Design one wheel that serves as both drive wheel and idler for a small tracked rover. It takes 40 a year. Datum: the wheel's axis.

As drive wheel it sits on a hub with a 7.95 mm spigot, 5 mm long, and a 24 mm flange with two tapped M4 holes, 8 mm from the axis on opposite sides. As idler it is held by two ball bearings, one from each face: 8 mm outside, with a 9.2 mm flange that stays outside the wheel. They must not creep in their seats.

The track has links of 25.6 mm pitch, eight to a turn. Each seats on a radius of 28.85 mm and carries five round teeth of 2.1 mm diameter, centred on that radius and 7.5 degrees apart. Guide lugs, 8.6 mm apart, run down both sides of the rim. The track pulls with up to 18 N, in dry sand.

The links fix the rim: 57.7 mm across, with 48 gaps at 7.5 degrees. Because the teeth are round, each gap can be a drilled 2.4 mm hole, and milling the rim down to the hole centres opens them. This needs no gear cutter, which suits 40 wheels a year. A tooth has 0.15 mm of play on each side.

The wheel is a slice of 6061 round bar, 8 mm thick, which leaves 0.3 mm to the lugs on either side. The 7.99 mm bore grips an 8 mm bearing and still slips over the 7.95 mm spigot, so one bore serves both uses.

Four spokes, 8 mm wide, join a 24 mm boss to the rim, and the windows between them save weight. The rim keeps 1.65 mm of metal under the gaps. Each spoke line has M4 clearance holes at 8 and 16 mm from the axis; the inner ones take the hub's screws, with 1.85 mm left to the bore and to the boss's edge.

The part in CadQuery (millimetres):

```python
"""Wheel."""

import cadquery as cq

GRID = 8
M4_HOLE = 4.3
EDGE_BREAK = 0.3
WRAP_LINKS = 4
WHEEL_D, WHEEL_W, LINK_TEETH, TOOTH_GAP_D = 57.7, 8, 6, 2.4
WHEEL_TEETH = 2 * WRAP_LINKS * LINK_TEETH
WHEEL_BORE, RIM_D, BOSS_D, SPOKE_W, SPOKES, WINDOW_R = 7.99, 52, 24, 8, 4, 2.5  # the bore grips the bearings


def wheel_windows():
    spokes = (
        cq.Workplane("XY")
        .rect(WHEEL_D, SPOKE_W)
        .extrude(WHEEL_W)
        .union(cq.Workplane("XY").rect(SPOKE_W, WHEEL_D).extrude(WHEEL_W))
    )
    return (
        cq.Workplane("XY")
        .circle(RIM_D / 2)
        .circle(BOSS_D / 2)
        .extrude(WHEEL_W)
        .cut(spokes)
        .edges("|Z")
        .fillet(WINDOW_R)
    )


body = (
    cq.Workplane("XY")
    .circle(WHEEL_D / 2)
    .extrude(WHEEL_W)
    .polarArray(WHEEL_D / 2, 0, 360, WHEEL_TEETH)
    .circle(TOOTH_GAP_D / 2)
    .cutBlind(WHEEL_W)
    .cut(wheel_windows())
    .polarArray(GRID, 0, 360, SPOKES)
    .circle(M4_HOLE / 2)
    .polarArray(2 * GRID, 0, 360, SPOKES)
    .circle(M4_HOLE / 2)
    .cutBlind(WHEEL_W)
)
for side in (">Z", "<Z"):
    body = (
        body.faces(side)
        .workplane(origin=(0, 0, 0))
        .cskHole(WHEEL_BORE, WHEEL_BORE + EDGE_BREAK, 90)
    )

result = body
```
